Clear guard doors of 8 mm polycarbonate bend too easily, and their upright edges need stiffening. Each door is 866 mm high and is hinged only at its top and bottom corners. When locked, it can be pulled with up to 500 N. Reckon half of that, 250 N, at the middle of one upright edge.

The stiffener is fixed to the door's inner face and must leave at least 20 mm free at the top and bottom for the hinge clips. People must still see through the door, and no screw holes may weaken it. Up to 60 mm of depth is free behind the door.

Two go on each of three doors and one on a fixed pane's free edge, which makes 42 a year.

Polycarbonate like the door's stays clear, grows with heat at the same rate, and can be solvent-bonded, so there are no holes.

The piece is a plain strip of 8 mm sheet, 815 mm long and 50 mm high, standing on its edge. The length leaves 25 mm at each end of the door. Height is what stiffens: 8 x 50³ / 12 = 83,000 mm⁴, more than twice what a door 834 mm wide has by itself.

With 250 N at mid-length, the moment is 250 x 815 / 4 = 51,000 N mm. On a section modulus of 3,330 mm³ that is 15 MPa for the strip alone. Alone it would bend about 15 mm. The bonded door shares the load, but the true figure and the bond need a test.

Routing cuts the strips straight from sheet.

The part in FreeCAD (millimetres):

```python
"""Upright rib."""

import FreeCAD as App
import Part
from FreeCAD import Vector

DOOR_THICK = 8
RIB_HIGH = 50
RIB_LONG = 815


def rib(long):
    """It stands on its edge y = 0, solvent-bonded to the sheet."""
    return Part.makeBox(long, RIB_HIGH, DOOR_THICK, Vector(-long / 2, 0, -DOOR_THICK / 2))


def make_upright_rib():
    return rib(RIB_LONG)


result = make_upright_rib()
Part.show(result)
```
